This shaft carries a mower wheel and turns it with up to 6.75 Nm, while kerbs hit the wheel seat with 1,000 N, 12.5 mm outside the chassis face. Measured inward from that face, it runs in a ball bearing of 8 mm bore from 0 to 11 mm and in a needle bearing without inner ring, for a 10 mm shaft, from 14.7 to 24.7 mm, and it is driven by a carrier from 26.7 to 33.7 mm whose 8.5 mm bore has two flats 3.25 mm from the axis. Outside the face, a wheel hub of 8 mm bore with one flat 3.1 mm from the axis sits from 3.5 to 21.5 mm and must be clamped, through a spacer 3.5 mm long, against the ball bearing's inner ring by an M6 x 1 nut that needs full thread from 25 to 32 mm; 20,000 shafts are needed a year.

The needles roll directly on the shaft, so it needs a hard surface over a tough core. I take 16MnCr5, turned, case-hardened behind the thread and ground on the journals. The thread stays soft so that it does not turn brittle.

The kerb hit bends the 8 mm journal at the ball bearing's centre with 1,000 N x 18 mm / 50.3 mm³ = 358 MPa, which this steel bears.

The diameter steps up to 10 mm at 11 mm depth, and that shoulder stops the bearing's inner ring. Its foot has a radius of 0.2 mm, which the chamfer of the inner ring clears. A sharp corner is one that a grinding wheel cannot cut and where a hardened shaft can crack: the needles answer the kerb hit with 1,268 N, which bends the journal there with 1,268 N x 8.7 mm / 50.3 mm³ = 219 MPa, before the notch is counted. With the radius, the notch raises this about 2.2 times, to some 480 MPa, which the hardened surface bears. Outside, the journal ends 21 mm from the face, 0.5 mm inside the hub. The nut therefore presses on the hub and not on the shaft.

One milled flat drives the hub and runs 0.5 mm past its inner end, so the hub never stops on the flat's end. Two flats on the 8.5 mm stub take the carrier's torque at about 210 MPa. A 5.2 mm neck with a 0.8 mm blend separates thread and journal.

The part in CadQuery (millimetres):

```python
"""Output shaft."""

from math import radians, tan
import cadquery as cq

LEAD_IN = 0.3
SPIGOT_END = 25.7
BALL_BORE = 8
BALL_W = 11
BALL_Z = 0
JOURNAL_D = BALL_BORE + 0.005
NEEDLE_BORE = 10
SHOULDER_Z = BALL_Z + BALL_W
SHOULDER_BLEND = 0.2  # clears the chamfer of the ball bearing's inner ring
THREAD_D, TIP_D, TIP_Z, THREAD_END, NECK_D, NECK_BLEND = 6, 4.6, -33, -24.5, 5.2, 0.8
CENTRE_D, CENTRE_ANGLE = 2.6, 60
HUB_Z = -21.5
HUB_L = 18
HUB_FLAT = 3.1
HUB_PROUD = 0.5  # the journal ends inside the hub, so that the wheel nut clamps the hub and not the shaft's shoulder
JOURNAL_Z = HUB_Z + HUB_PROUD
STUB_D, STUB_FLAT, FLAT_PLAY = 8.5, 3.25, 0.01  # two flats, which bear the peak torque with 210 MPa
FLAT_RUN_ON = 0.5
OUT_CARRIER_T = 7
CARRIER_GAP = 0.5
WASHER_T = 0.5
OUT_CARRIER_Z = SPIGOT_END + WASHER_T + CARRIER_GAP
SHAFT_END = OUT_CARRIER_Z + OUT_CARRIER_T

c, start = LEAD_IN, (THREAD_D - TIP_D) / 2
shaft = (
    cq.Workplane("XZ")
    .moveTo(0, TIP_Z + CENTRE_D / 2 / tan(radians(CENTRE_ANGLE / 2)))
    .lineTo(CENTRE_D / 2, TIP_Z)
    .lineTo(TIP_D / 2, TIP_Z)
    .lineTo(THREAD_D / 2, TIP_Z + start)
    .lineTo(THREAD_D / 2, THREAD_END)
    .lineTo(NECK_D / 2, THREAD_END + 2 * start)
    .lineTo(NECK_D / 2, JOURNAL_Z - NECK_BLEND)
    .tangentArcPoint((NECK_BLEND, NECK_BLEND))
    .lineTo(BALL_BORE / 2 - c, JOURNAL_Z)
    .lineTo(JOURNAL_D / 2, JOURNAL_Z + c)
    .lineTo(JOURNAL_D / 2, SHOULDER_Z - SHOULDER_BLEND)
    .tangentArcPoint((SHOULDER_BLEND, SHOULDER_BLEND))
    .lineTo(NEEDLE_BORE / 2 - c, SHOULDER_Z)
    .lineTo(NEEDLE_BORE / 2, SHOULDER_Z + c)
    .lineTo(NEEDLE_BORE / 2, OUT_CARRIER_Z)
    .lineTo(STUB_D / 2, OUT_CARRIER_Z)
    .lineTo(STUB_D / 2, SHAFT_END - c)
    .lineTo(STUB_D / 2 - c, SHAFT_END)
    .lineTo(0, SHAFT_END)
    .close()
    .revolve(360, (0, 0, 0), (0, 1, 0))
)

hub_flat = (
    cq.Workplane("XY")
    .box(STUB_D, STUB_D, HUB_L + FLAT_RUN_ON, centered=(False, True, False))
    .translate((HUB_FLAT - FLAT_PLAY, 0, HUB_Z))
)
stub_flat = (
    cq.Workplane("XY")
    .box(STUB_D, STUB_D, OUT_CARRIER_T, centered=(False, True, False))
    .translate((STUB_FLAT - FLAT_PLAY, 0, OUT_CARRIER_Z))
)

result = (
    shaft
    .cut(hub_flat)
    .cut(stub_flat)
    .cut(stub_flat.rotate((0, 0, 0), (0, 0, 1), 180))
)
```
